Two identical pieces end to end carry the magnets of an eight-pole servo rotor, so 12,000 are needed a year. Each presses onto a 24.03 mm shaft whose 4 mm key stands out to radius 13.5 mm, and holds eight bonded magnets, flat underneath, 14 mm wide, 25.4 mm long and 4.3 mm thick at the crown, which must come to radius 25.3 mm. Facing them are twelve stator teeth, so the rotor would cog every 15°; the two rows must stand half of that apart, on one straight key. Speed is 5000 rpm, and each piece passes half of a 10.2 N m peak.

Eight flats and a keyway, the same from end to end, suit pressing and sintering. The die gives the magnet seats directly, and only the bore is finished afterwards, to 24 mm, which sits 0.03 mm tight on the shaft.

The flats lie 21 mm from the axis, which is the crown's radius less the magnet. They are 14.6 mm wide, and the steel left between them, out to 46.6 mm across, forms ribs about 1 mm high that place the magnets while the glue sets.

One tool must serve both rows. The seats are therefore turned 3.75 degrees from the keyway. With the second piece turned over, its seats fall 3.75 degrees to the other side, and the rows are 7.5 degrees apart. Either end can then go on first, so both have a 0.6 mm lead-in.

The keyway is 4.06 mm wide and clears the top of the key by 0.5 mm.

The model, in FreeCAD:

```python
"""Rotor core."""

import math
import FreeCAD as App
import Part
from FreeCAD import Vector

LEAD_IN = 0.6
TEETH = 12
CORE_BORE = 24
CORE_KEY = 4
CORE_KEYWAY_DEPTH = 2.5
CORE_KEY_PLAY = 0.06
POLES = 8
ROTOR_L = 50.8
MAGNET_W = 14
MAGNET_SEAT = 21
CORE_L, SKEW = ROTOR_L / 2, 180 / math.lcm(TEETH, POLES)  # two cores stand half a cogging period apart, so that their detents cancel
CORE_D = 46.6


def section(points):
    """A closed outline, (radius, z) for a revolve."""
    corners = [Vector(r, 0, z) for r, z in points]
    return Part.Face(Part.makePolygon(corners + corners[:1]))


def upright_edges(shape):
    return [e for e in shape.Edges if e.BoundBox.ZLength > CORE_L / 2]


def core_body():
    """Eight flats for the magnets, with a locating rib between each two. They stand half the skew aside of the keyway, and the second core goes on turned over."""
    width = MAGNET_W + 0.6
    seat = Part.makeBox(6, width, CORE_L, Vector(MAGNET_SEAT, -width / 2, 0))
    body = Part.makeCylinder(CORE_D / 2, CORE_L)
    for i in range(POLES):
        body = body.cut(seat.rotated(Vector(0, 0, 0), Vector(0, 0, 1), SKEW / 2 + i * 360 / POLES))
    return body.makeFillet(0.3, upright_edges(body))


def core_keyway():
    top, half = CORE_BORE / 2 - CORE_KEYWAY_DEPTH + CORE_KEY + 0.5, (CORE_KEY + CORE_KEY_PLAY) / 2
    keyway = Part.makeBox(top, 2 * half, CORE_L, Vector(0, -half, 0))
    return keyway.makeFillet(0.5, [e for e in upright_edges(keyway) if e.CenterOfMass.x > top / 2])


def seat_bore(bore, length, far_lead_in=0):
    r = bore / 2
    far = [(r, length - far_lead_in), (r + far_lead_in, length)] if far_lead_in else [(r, length)]
    profile = section([(0, 0), (r + LEAD_IN, 0), (r, LEAD_IN), *far, (0, length)])
    return profile.revolve(Vector(0, 0, 0), Vector(0, 0, 1), 360)


core = core_body()
core = core.cut(core_keyway())
core = core.cut(seat_bore(CORE_BORE, CORE_L, LEAD_IN))

result = core
Part.show(result)
```
